Brief for the lower housing of a robot vacuum's suction fan.

- It leads air from the dust bin to the impeller's eye, and from the impeller to a grille at the rear.
- Datum: the fan's upright axis and the tops of three chassis bosses (z 0); y forward, x right, mm.
- Bosses: (±49, 38) and (-37, -24), for 2.9 mm screws; the front two, about 5.9 across at the top, also locate it.
- Bin outlet: 80 wide, z -12 to 18. The bin's wall is 62.1 ahead of the axis at z 3 and leans forward by 1 degree toward its foot, where a round of 3 starts at z -14. A foam gasket 4 thick goes between.
- Impeller: 62.6 across, z 2.9 to 14.5, with an eye 28 across in a neck 32 across. It hangs from a motor on a flat cover that closes the housing at z 18.
- Grille: its right-hand holes lie at x 15 to 56, z 3 to 19. Its curved inner face is 50 behind the axis at x 15 and 43 at x 50.
- Suction 1 kPa, 14,000 rpm.
- Below, space is free down to z -15, and to z -20 within 8 of the bin's wall.
- Fine dust; 50,000 a year.

The bin's outlet reaches lower than the impeller, so the air can pass under the fan and rise into its eye. I mould duct and spiral as one ABS piece, which leaves no joint between them to leak.

The duct starts at 80 by 30 and narrows to about 55 by 11 at the front edge of a 30 mm hole under the impeller's eye. That is 2,400 mm² down to 600, so the air speeds up all along the duct; the hole has 707 mm², so the air slows by about a sixth as it turns up. A long slide drawn forward forms it. The spiral room above is open at the top for the cover. Its wall passes the impeller by as little as 1.7 and widens through three quarter circles to an outlet 36 wide and 16 high. This ends 39 behind the axis, 11 short of the grille at x 15 and 4 short at x 50. Across the open gap the air can spread to the holes beyond the outlet's edges, but some of it strays into the robot's body. The floor between the two passages lies at z 2, 0.9 under the impeller's neck.

The front flange leans by 1 degree as the bin's wall does and stands 2.8 from it, so the foam is squeezed by about a third right round the opening. Below the opening only the upper 2 of the foam's 4.5 mm rim get that much: there the bin's wall rounds away, and the squeeze fades to nothing at the lower edge.

Three feet rest on the chassis, two with collars that centre them on their bosses. Three further bosses take the cover's screws.

The part in FreeCAD (millimetres):

```python
"""Fan housing. x and y start at the fan's axis, but z at the floor on which the robot stands:
the tops of the chassis bosses (the brief's z 0) lie at z 37, and the underside of the chassis's pan at z 12."""

import math
import FreeCAD as App
import Part
from FreeCAD import Vector

SIDES = (1, -1)


def pairs(*points):
    """Each point, and its twin on the left."""
    return [(side * x, y) for x, y in points for side in SIDES]


def lean(height, angle=1.0):
    """How far a drafted face moves over this height."""
    return height * math.tan(math.radians(angle))


THIN = 2.0
RIB = 1.6
DRAFT = 1.0
LEAST_DRAFT = 0.6
WALL_R = 1.2
PILOT, CLEAR, BOSS = 2.3, 3.2, 6.0  # 2.9 thread-forming screws
PAN_Z = 12
COLLAR_H, COLLAR_PLAY = 1.5, 0.35  # a collar under a foot centres it on its boss
OUTLET_W = 80
OUTLET_Z = (25, 55)
GASKET_RIM = 4.5
DUCT_Y = 59
DUCT_Z = 37
VOLUTE_Z = (39, 55)
EYE_D = 30
FAN_FEET, FAN_SCREWS = pairs((49, 38)) + [(-37, -24)], [(-31, 26), (54, 4), (-19, -32)]


def discs(points, diameter):
    return [Part.Wire([Part.makeCircle(diameter / 2, Vector(x, y, 0))]) for x, y in points]


def slab(x0, x1, y0, y1):
    """The corners of a rectangle."""
    return [(x0, y0), (x1, y0), (x1, y1), (x0, y1)]


def symmetric(*corners):
    """All corners of an outline from its right half."""
    return list(corners) + [(-corner[0], *corner[1:]) for corner in reversed(corners)]


def outline(corners, inset=0):
    """A polygon; a third number rounds that corner. The inset moves the sides of a convex one inwards."""
    points = [Vector(corner[0], corner[1], 0) for corner in corners]
    bends = []
    for i, corner in enumerate(corners):
        point = points[i]
        rounded = len(corner) == 3
        if not rounded and not inset:
            bends.append([point])
            continue
        back = (points[i - 1] - point).normalize()
        ahead = (points[(i + 1) % len(points)] - point).normalize()
        inward = (back + ahead).normalize()
        half_angle = back.getAngle(ahead) / 2
        point = point + inward * (inset / math.sin(half_angle))
        if rounded:
            radius = corner[2] - inset
            reach = radius / math.tan(half_angle)
            middle = point + inward * (radius / math.sin(half_angle) - radius)
            bends.append([point + back * reach, middle, point + ahead * reach])
        else:
            bends.append([point])
    edges = []
    for bend, following in zip(bends, bends[1:] + bends[:1]):
        if len(bend) == 3:
            edges.append(Part.Arc(*bend).toShape())
        edges.append(Part.LineSegment(bend[-1], following[0]).toShape())
    return Part.Wire(edges)


def loft(base, start, tip, end):
    """A ruled solid between two outlines at these heights."""
    return Part.makeLoft([base.translated(Vector(0, 0, start)), tip.translated(Vector(0, 0, end))], True, True)


def taper(corners, start, end, angle=DRAFT):
    """Extrudes a convex outline with draft; it narrows on its way to end."""
    return loft(outline(corners), start, outline(corners, lean(abs(end - start), angle)), end)


def cones(points, diameter, start, end, angle=DRAFT):
    """Extrudes discs with draft; they narrow on their way to end."""
    height, way = abs(end - start), Vector(0, 0, 1 if end > start else -1)
    return [Part.makeCone(diameter / 2, diameter / 2 - lean(height, angle), height, Vector(x, y, start), way)
            for x, y in points]


def prism(wires, start, end):
    """Extrudes outlines from one height to another."""
    blocks = [Part.Face(wire).extrude(Vector(0, 0, end - start)).translated(Vector(0, 0, start)) for wire in wires]
    solid = blocks[0]
    for block in blocks[1:]:
        solid = solid.fuse(block)
    return solid.removeSplitter() if len(blocks) > 1 else solid


def across(*corners):
    """A profile in y and z, extruded over the width."""
    return prism([outline(corners)], -50, 50).rotated(Vector(0, 0, 0), Vector(1, 1, 1), 120)


def edges_at(shape, z):
    return [edge for edge in shape.Edges if abs(edge.CenterOfMass.z - z) < 0.01]


def spiral(grow, exit_y):
    """The fan's volute: three quarter circles that widen toward the outlet."""
    up = Vector(0, 0, 1)
    arcs = [
        Part.makeCircle(44 + grow, Vector(6, -2, 0), up, 0, 90),
        Part.makeCircle(40 + grow, Vector(6, 2, 0), up, 90, 180),
        Part.makeCircle(36 + grow, Vector(2, 2, 0), up, 180, 270),
    ]
    outlet = Part.makePolygon([
        Vector(2, -34 - grow, 0),
        Vector(14 - grow, -34 - grow, 0),
        Vector(14 - grow, exit_y, 0),
        Vector(50 + grow, exit_y, 0),
        Vector(50 + grow, -2, 0),
    ])
    return Part.Wire(arcs + outlet.Edges)


def spiral_block(grow, exit_y, start, end):
    """The volute, extruded with the least draft."""
    inset = lean(abs(end - start), LEAST_DRAFT)
    return loft(spiral(grow, exit_y), start, spiral(grow - inset, exit_y + inset), end)


def duct_passage():
    """From the bin's outlet down to the impeller's eye; it narrows all the way in."""
    half, (low, high), mouth, spread = OUTLET_W / 2, OUTLET_Z, DUCT_Y + 1, lean(1)
    profile = across((mouth, low - spread), (mouth, high + spread), (56.5, high - 0.05, 2), (45.2, DUCT_Z, 3), (-20, DUCT_Z - 1), (-20, low + 1.2))
    plan = symmetric((half + spread, mouth), (half - 0.2, 49, 10), (22, 0, 20), (15, -17, 8))
    passage = profile.common(prism([outline(plan)], 0, 70))
    # the edges where the walls meet the floor and the ceiling
    seams = [edge for edge in passage.Edges
             if edge.BoundBox.XLength + edge.BoundBox.YLength > 0.01
             and (abs(edge.CenterOfMass.x) > 0.1 or edge.CenterOfMass.y < 0)]
    return passage.makeFillet(WALL_R, seams)


# it leans as the bin's wall does, and squeezes the foam by about a third where that wall is flat
DUCT_FACE = App.Placement(Vector(0, DUCT_Y + 1, 0), App.Rotation(Vector(1, 0, 0), DRAFT))

floor, top = VOLUTE_Z
half, (low, high) = OUTLET_W / 2 + 2.4, OUTLET_Z
duct = symmetric((half, DUCT_Y + 5), (half, 48.5, 12), (24.3, -0.8, 22), (16.6, -19.3, 10))
feet = discs(FAN_FEET[:2], 9.8) + discs(FAN_FEET[2:], 8) + [
    outline(slab(-FAN_FEET[0][0], FAN_FEET[0][0], FAN_FEET[0][1] - 4, FAN_FEET[0][1] + 4)),
    outline([FAN_FEET[2], (-34, -27), (-10, -20), (-25, -5), (-40, -21)]),
]
flange = slab(-half - 3, half + 3, DUCT_Y - 2.4, DUCT_Y + 2)

funnel = taper(slab(-half, half, 40, DUCT_Y + 1), DUCT_Z, high + 2.3)
funnel = funnel.common(across((DUCT_Y - 0.5, DUCT_Z), (DUCT_Y - 0.5, 60), (57, 60), (43.8, floor, WALL_R), (40, floor), (40, DUCT_Z)))

# the belly's root spreads in a fillet onto a plate, of which nothing stays
belly = taper(duct, DUCT_Z, low - 1.8)
belly = belly.makeFillet(3, edges_at(belly, low - 1.8))
belly = belly.fuse(Part.makeCylinder(100, 1, Vector(0, 0, DUCT_Z)))
belly = belly.makeFillet(WALL_R, [edge for edge in edges_at(belly, DUCT_Z) if edge.Length < 100])
belly = belly.common(prism([spiral(THIN + 0.2, -39), outline(duct)] + feet, 0, DUCT_Z))

# rings under a foot, each with a lead-in, that nest on the chassis's bosses at the pan
bore = round(BOSS + 0.4 - 2 * lean(DUCT_Z - PAN_Z + 1, LEAST_DRAFT) + COLLAR_PLAY, 1)
collars = cones(FAN_FEET[:2], bore + 2 * RIB, DUCT_Z, DUCT_Z - COLLAR_H)
collar_bores = cones(FAN_FEET[:2], bore + 2 * lean(COLLAR_H, 10), DUCT_Z - COLLAR_H, DUCT_Z, 10)

housing = spiral_block(THIN + 0.2, -39, DUCT_Z, top)
for block in [
    *cones(FAN_SCREWS, BOSS + 0.4, DUCT_Z, top, LEAST_DRAFT),
    prism([outline(duct)] + feet, DUCT_Z, floor),
    belly,
    funnel,
    taper(slab(-5, 17, 40, 46), DUCT_Z, floor + 3),
    *collars,
    taper(flange, DUCT_Z, high + GASKET_RIM),
    taper(flange, DUCT_Z, low - GASKET_RIM),
]:
    housing = housing.fuse(block).removeSplitter()

front = Part.makeBox(120, 10, 70, Vector(-60, 0, 0)).transformed(DUCT_FACE.toMatrix())
cavity = spiral_block(0, -45, top, floor)
cavity = cavity.makeFillet(1, edges_at(cavity, floor))
for tool in [
    *collar_bores,
    front,
    cavity,
    duct_passage(),
    *[prism([hole], DUCT_Z - 1.5, floor) for hole in discs([(0, 0)], EYE_D) + discs(FAN_FEET, CLEAR)],
    *cones(FAN_SCREWS, PILOT + 0.1, top, floor, 0.55),
]:
    housing = housing.cut(tool)

result = housing.removeSplitter()
Part.show(result)
```
